A hydraulic cylinder pushes a lock pin up into a turnstile's rotating head. The shelf holds that cylinder in an open niche. Origin: the pin's axis, at the cylinder's mounting face.
- Niche: side walls 228 apart, open front 60 ahead of the axis, back wall 95 behind it, inside corners of radius 35.
- Cylinder, from below: flange 180 across the niche by 120; spigot 94.9 across and 8 high; four M16 at 149 × 83, reaching 30 above the face.
- The pin's guide comes down from above, 94.9 across, and ends 18 above the face. Its foot pushes sideways with 7 kN. Guide and cylinder must be in line.
- The cylinder pulls down with 15 kN, or 50 kN if its pressure reducer fails.
- The space under the pin changes volume as it moves, and collects oil and water.
- Yearly need: 10.

The shelf has to keep cylinder and guide on one axis, so both sit in the same 95 bore. It is cut after welding, in line with the guide's upper seat.

The blank is flame cut from 40 mm S235, 228 × 120. It starts where the niche's corner radii end, so a plain rectangle fits, with a 35 gap behind it.

Welding leaves no face true enough for a cylinder. A band 190 wide is therefore faced 3 deep between the side welds, and the 180 flange sits on that. The M16 threads go through the remaining 37.

The weakest section is beside the bore, where 25 mm of width is left. At 50 kN the bending moment is 25 × 39.5 = 990 N m, and 990,000 / (25 × 37² / 6) = 174 N/mm². The vent hole adds a little, but it stays below yield. At the normal 15 kN it is 52.

Spigot and guide close the bore at both ends, so a 5 mm hole just above the spigot vents and drains it to the back.

CAD program (build123d, mm):

```python
"""Shelf."""

from build123d import *

CORNERS = [(1, -1), (1, 1), (-1, 1), (-1, -1)]
LOCK_R = 640
NICHE_W = 228
NICHE_FRONT = 700
NICHE_BACK = 545
NICHE_BEND = 35
SHELF_T = 40
SHELF_R0 = NICHE_BACK + NICHE_BEND
SHELF_SEAT_W, SHELF_SEAT_DEPTH = 190, 3  # the cylinder's seat is faced between the shelf's welds
BREATHER_D, BREATHER_L = 5, 20  # vents and drains the room under the pin
GUIDE_D = 95
CYL_BOLTS = (83, 149)
CYL_SPIGOT_L = 8
DOWN = (Align.CENTER, Align.CENTER, Align.MAX)
OUTWARD = (Align.MIN, Align.CENTER, Align.MIN)


def corners_of(x, y):
    return [Pos(i * x / 2, j * y / 2) for i, j in CORNERS]


BREATHER = Pos(SHELF_R0 - LOCK_R, 0, CYL_SPIGOT_L + BREATHER_D / 2) * Rot(0, -90, 0)


def bore(d, depth):
    Cylinder(d / 2, depth, align=DOWN, mode=Mode.SUBTRACT)


with BuildPart() as shelf:
    with Locations((SHELF_R0 - LOCK_R, 0, -SHELF_SEAT_DEPTH)):
        Box(NICHE_FRONT - SHELF_R0, NICHE_W, SHELF_T, align=OUTWARD)
        Box(NICHE_FRONT - SHELF_R0, SHELF_SEAT_W, SHELF_SEAT_DEPTH, align=OUTWARD, mode=Mode.SUBTRACT)
    Hole(GUIDE_D / 2)
    with Locations(*corners_of(*CYL_BOLTS)):
        Hole(16 / 2)
    with Locations(BREATHER):
        bore(BREATHER_D, BREATHER_L)

result = shelf.part
```
